Design the bearing hub of a wheel rocker: it is welded into the rocker's plate and swings on a fixed axle.

Positions run outward along the axle from the inner support's face.

- Supports' faces at 0 and 106; the hub must not rub on either.
- Axle: 19.96 mm diameter.
- Two flanged composite bushes, 20 × 23 × 21.5 mm, flange 30 × 1.5 mm, are pressed in, one from each end.
- Rocker plate: from 39 to 54, with a 40.3 mm bore.
- Loads on the rocker: 3 kN upward at 88 (the wheel), 3 kN horizontally at 29 (the lift's pull).
- Motion: 4.5° each way, continually while driving.

600 are needed each year. Dust, no water.

The two loads act far apart along the axle, so the bushes should sit as wide as the supports allow. I make the hub 102 mm long. That leaves 2 mm at each end, of which a bush flange takes 1.5 mm, so the rocker has 0.5 mm of play a side. The outer bush then carries about 2.9 kN, or 7 MPa over its 20 × 20 mm.

It is turned from S355 bar, which welds well to the plate. The outside is 40 mm, an easy fit in the plate's bore, and leaves 8.5 mm of wall round the bushes. One 23 mm bore runs right through. It is left 0.5 mm small until the hub is welded in, and then bored to H7 in one setting, because the weld's shrinkage can pull finished seats out of line and out of round, and a reamer would only follow the bent hole. Each mouth is chamfered to 26 mm over 1.5 mm, because a wrapped bush has a radius under its flange and wouldn't seat against a sharp edge.

The model, in CadQuery:

```python
"""Rocker hub. z points outward along the axle; z = 0 is the hub's inner end, 2 mm out from the inner support's face."""

import cadquery as cq

BUSH_OD = 23
BUSH_FLANGE_T = 1.5  # a wrapped bush bends into its flange with a radius of its thickness (ISO 3547), and each seat is chamfered by as much
HUB_D = 40
HUB_L = 102


hub = (
    cq.Workplane("XY")
    .circle(HUB_D / 2)
    .extrude(HUB_L)
    .edges("%CIRCLE")
    .chamfer(0.5)
)

# The bore for a flanged bush above z = 0, chamfered at both mouths.
hub = (
    hub.faces(">Z")
    .workplane()
    .hole(BUSH_OD)
    .edges("%CIRCLE")
    .edges(cq.selectors.RadiusNthSelector(0))
    .chamfer(BUSH_FLANGE_T)
)

result = hub
```
